Fork at the end of a robot's forearm. It holds the tilting head and greased gears. Origin on the tilt axis; X back, Y across, Z up; mm.

- Forearm, X 204: pilot 70, 5 long; M8 at Y −82/−34/14/62, Z ±60.
- Tilt reducer: seat Y −88, body 113, rim 138; 8×M6 on 126 from 22.5°.
- Tilt bearing: outside 100, Y 75–85, snap ring 104.4.
- Gear block, Y 85–19: radius 27 round X 110 and 167.5; M5 at (X,Z) (126,±37), (152,±37). Gears, 51 across, lie along X.
- Near cover, Y −105: M6 at (91,±55) and radius 78, ±62/±108/±157°; vent (89,0).
- Far cover, Y 85: M5 at (−63,0), (0,±63), (112,±63), (188,±46).
- Belt rollers, Y 85: M5 (57.2,31.1), (55.2,−33.5).
- Zero mark, Y −105: M4 (122,22), (122,−10). Clip, Z 72: M5 at X 160, Y 64.
- Head 107 wide, tilts up to 125° each way.
- 430 N·m peak; 60 °C; 100/year.

It hangs at the far end of the arm, so weight counts, and it needs closed rooms for gears. At 100 a year that means a sand casting in A356, with cores for the gear room and a pocket in the back that only saves metal.

The cheeks stand 118 mm apart inside, which leaves the 107 mm head 5.5 mm on each side as cast. The body is cut back in a V above and below, so the head can fold back.

Reducer and bearing share the tilt axis. Both seats are finished in one holding, the bearing's bored through the reducer's pilot, so they line up. Aluminium grows away from steel: over 40 °C a 100 mm seat opens by about 0.04 mm. The seat is bored 0.06 tight, so about 0.02 is left at 60 °C.

The gear block drops into a milled pocket with an O-ring rebate round its mouth, which keeps grease off the belts. Another ring seals the forearm joint.

The model, in CadQuery:

```python
"""Wrist housing."""

import math
import cadquery as cq

PITCH = {3: 0.5, 4: 0.7, 5: 0.8, 6: 1, 8: 1.25, 10: 1.5, 12: 1.75, 16: 2}
TAP_DRILL = {3: 2.5, 4: 3.3, 5: 4.2, 6: 5, 8: 6.8, 10: 8.5, 12: 10.2, 16: 14}
WARM_TIGHT = 0.0006  # interference of a large ring in aluminium, as a share of its diameter: a third of it is left at 60 C
GROOVE_DEPTH = 1.9
GROOVE_WIDTH = 3.4
LEAD = 0.5  # lead-in chamfer
STOCK = 3  # on the machined faces of castings


def polar(r, angle, centre=(0, 0)):
    return centre[0] + r * math.cos(math.radians(angle)), centre[1] + r * math.sin(math.radians(angle))


def ring(r, count, start=0, centre=(0, 0)):
    return [polar(r, start + 360 * k / count, centre) for k in range(count)]


def four(u, v, centre=(0, 0)):
    return [(centre[0] + a * u, centre[1] + b * v) for a, b in ((1, 1), (-1, 1), (-1, -1), (1, -1))]


def cheek(r, x, z, corner, near, far):
    """A plate from y = near to y = far, round the tilt axis and two corners at (x, z) and (x, -z)."""
    angle = math.degrees(math.atan2(z, x) + math.acos((r - corner) / math.hypot(x, z)))
    u0, v0 = polar(r, angle)
    u1, v1 = polar(corner, angle, (x, z))
    um, vm = polar(corner, angle / 2, (x, z))
    return (
        cq.Workplane("XZ", origin=(0, far, 0))
        .moveTo(u0, v0)
        .lineTo(u1, v1)
        .threePointArc((um, vm), (x + corner, z))
        .lineTo(x + corner, -z)
        .threePointArc((um, -vm), (u1, -v1))
        .lineTo(u0, -v0)
        .threePointArc((-r, 0), (u0, v0))
        .close()
        .extrude(far - near)
    )


def tap(body, face, spots, size, reach):
    """Tapped holes in the piece that the screws go into."""
    thread_depth = reach + 2 * PITCH[size]
    drill_depth = thread_depth + 3 * PITCH[size]
    body = body.cut(face.pushPoints(spots).circle(size / 2).extrude(-thread_depth))
    return body.cut(face.pushPoints(spots).circle(TAP_DRILL[size] / 2).extrude(-drill_depth))


TILT_BEARING_OUTSIDE = 100
TILT_BEARING_SEAT = TILT_BEARING_OUTSIDE - round(WARM_TIGHT * TILT_BEARING_OUTSIDE, 2)
SNAP_RING_DEPTH = 2.8

WRIST_BACK, WRIST_NEAR, WRIST_FAR, WRIST_HALF, FORK_HALF = 204, -105, 85, 72, 59  # the cast cheeks clear the tilt body by 5.5
TUBE_PILOT = 70
WRIST_MID = (WRIST_NEAR + WRIST_FAR) / 2
CROSS_5, CROSS_6 = 167.5, 110  # between centres, HTD 480-5M and 365-5M
IDLER_THROW, IDLER_TURN = 6, 30  # a third of a turn of the eccentric takes up 4 of belt
CHEEK_R, FAR_CHEEK_R, CHEEK_END = 88, 70, 108
SEAT_5_Y = -88
WAVE_5_BODY = 113
WAVE_5_RIM = 138
CHEEK_SPOTS = [(91, side * 55) for side in (-1, 1)] + [polar(78, side * a) for a in (62, 108, 157) for side in (-1, 1)]
BLOCK_R = 27
BLOCK_MID, BLOCK_SPAN = (CROSS_5 + CROSS_6) / 2, CROSS_5 - CROSS_6
WRIST_O_RING = 76

# the machined faces, each seen from outside
near_face = cq.Workplane("XZ", origin=(0, WRIST_NEAR, 0))
far_face = cq.Workplane(cq.Plane((0, WRIST_FAR, 0), (1, 0, 0), (0, 1, 0)))
rear_face = cq.Workplane("YZ", origin=(WRIST_BACK, 0, 0))
clip_face = cq.Workplane("XY", origin=(0, 0, WRIST_HALF))

# body, with the face of the far cheek machined
low, high = WRIST_NEAR + 3, WRIST_FAR + STOCK
wrist = (
    cq.Workplane("YZ", origin=(60, (low + high) / 2, 0))
    .rect(high - low, 2 * WRIST_HALF)
    .extrude(WRIST_BACK - 60)
    .edges("|X")
    .fillet(14)
    .cut(far_face.rect(500, 200).extrude(2 * STOCK))
)

# room for the tilt body between the cheeks
fork = (
    cq.Workplane("XZ")
    .polyline([(30, -100), (142, -100), (71, 0), (142, 100), (30, 100)])
    .close()
    .extrude(FORK_HALF, both=True)
    .edges(cq.selectors.NearestToPointSelector((71, 0, 0)))
    .fillet(30)
)
wrist = wrist.cut(fork)

# cheeks and pads
wrist = (
    wrist.union(cheek(CHEEK_R, CHEEK_END - 14, WRIST_HALF - 14, 14, WRIST_NEAR, -FORK_HALF))
    .union(cheek(FAR_CHEEK_R, 150, WRIST_HALF - 8, 7, FORK_HALF, WRIST_FAR))
    .union(near_face.pushPoints([(148, 42)]).circle(14).extrude(-5))
    .union(cq.Workplane("XZ", origin=(122, WRIST_NEAR, 6)).rect(16, 50).extrude(-5).edges("|Y").fillet(5))
)

# seat and pilot of reducer 5
r = WAVE_5_BODY / 2
wrist = wrist.cut(
    cq.Workplane("XY")
    .polyline([
        (0, 1 - FORK_HALF),
        (r, 1 - FORK_HALF),
        (r, SEAT_5_Y + LEAD),
        (r + LEAD, SEAT_5_Y),
        (WAVE_5_RIM / 2 + 1, SEAT_5_Y),
        (WAVE_5_RIM / 2 + 1, WRIST_NEAR),
        (0, WRIST_NEAR),
    ])
    .close()
    .revolve(360, (0, 0), (0, 1))
)

# seats of the tilt bearing and its snap ring
wrist = wrist.cut(far_face.circle(TILT_BEARING_SEAT / 2).extrude(FORK_HALF - WRIST_FAR))
wrist = wrist.cut(far_face.circle(106 / 2).extrude(-SNAP_RING_DEPTH))

# pocket of the cross block, and the rebate of the block's O-ring
for radius, depth in ((BLOCK_R, WRIST_FAR - 12), (BLOCK_R + GROOVE_WIDTH, GROOVE_DEPTH)):
    wrist = wrist.cut(
        far_face.pushPoints([(BLOCK_MID, 0)]).slot2D(BLOCK_SPAN + 2 * radius, 2 * radius).extrude(-depth)
    )

# room of the gears and pilot of the tube
r = TUBE_PILOT / 2
wrist = wrist.cut(
    cq.Workplane("XY")
    .polyline([
        (122, 0),
        (122, 30),
        (WRIST_BACK - 6, 30),
        (WRIST_BACK - 6, r),
        (WRIST_BACK - LEAD, r),
        (WRIST_BACK, r + LEAD),
        (WRIST_BACK, 0),
    ])
    .close()
    .revolve(360, (0, 0), (1, 0))
)

# groove of the O-ring
groove = WRIST_O_RING - 0.2
wrist = wrist.cut(rear_face.circle(groove / 2 + GROOVE_WIDTH).circle(groove / 2).extrude(-GROOVE_DEPTH))

# cast pocket in the rear
wrist = wrist.cut(
    cq.Workplane("YZ", origin=(WRIST_BACK - 80, -69, 0))
    .rect(46, 72)
    .extrude(80)
    .edges("|X")
    .fillet(12)
    .faces("<X")
    .edges()
    .fillet(8)
)

# tapped holes
seat_5 = cq.Workplane("XZ", origin=(0, SEAT_5_Y, 0))
idler_x = IDLER_THROW * math.cos(math.radians(IDLER_TURN))
idler_y = IDLER_THROW * math.sin(math.radians(IDLER_TURN))
wrist = tap(wrist, seat_5, ring(63, 8, 22.5), 6, 15)
wrist = tap(wrist, near_face, CHEEK_SPOTS, 6, 14)
wrist = tap(wrist, far_face, four(13, 37, (139, 0)), 5, 11)
wrist = tap(wrist, far_face, [(-63, 0), (0, 63), (0, -63), (112, 63), (112, -63), (188, 46), (188, -46)], 5, 10)
wrist = tap(wrist, rear_face, four(72, 60, (WRIST_MID, 0)) + four(24, 60, (WRIST_MID, 0)), 8, 16)
wrist = tap(wrist, near_face, [(122, 22), (122, -10)], 4, 8)
wrist = tap(wrist, clip_face, [(160, 64)], 5, 8.4)
wrist = tap(wrist, far_face, [(52 + idler_x, -28.1 - idler_y)], 5, 9)
wrist = tap(wrist, far_face, [(50 + idler_x, 30.5 + idler_y)], 5, 10)

# oil way
wrist = wrist.cut(near_face.pushPoints([(89, 0)]).circle(6).extrude(-120))

# four of the cheek's holes run through it, for the fixture
wrist = wrist.cut(
    near_face.pushPoints(CHEEK_SPOTS[4:]).circle(TAP_DRILL[6] / 2).extrude(WRIST_NEAR + FORK_HALF)
)

# A drilled dot. Each axis is at zero, to well within a turn of its motor, where its dots or its dot and pointer line up.
x, y = -FAR_CHEEK_R, FORK_HALF + 5
wrist = wrist.cut(
    cq.Workplane("XY")
    .polyline([(x, y), (x, y + 1.5), (x + 1, y + 1.5), (x + 1.9, y)])
    .close()
    .revolve(360, (x, y), (x + 1, y))
)

result = wrist
```
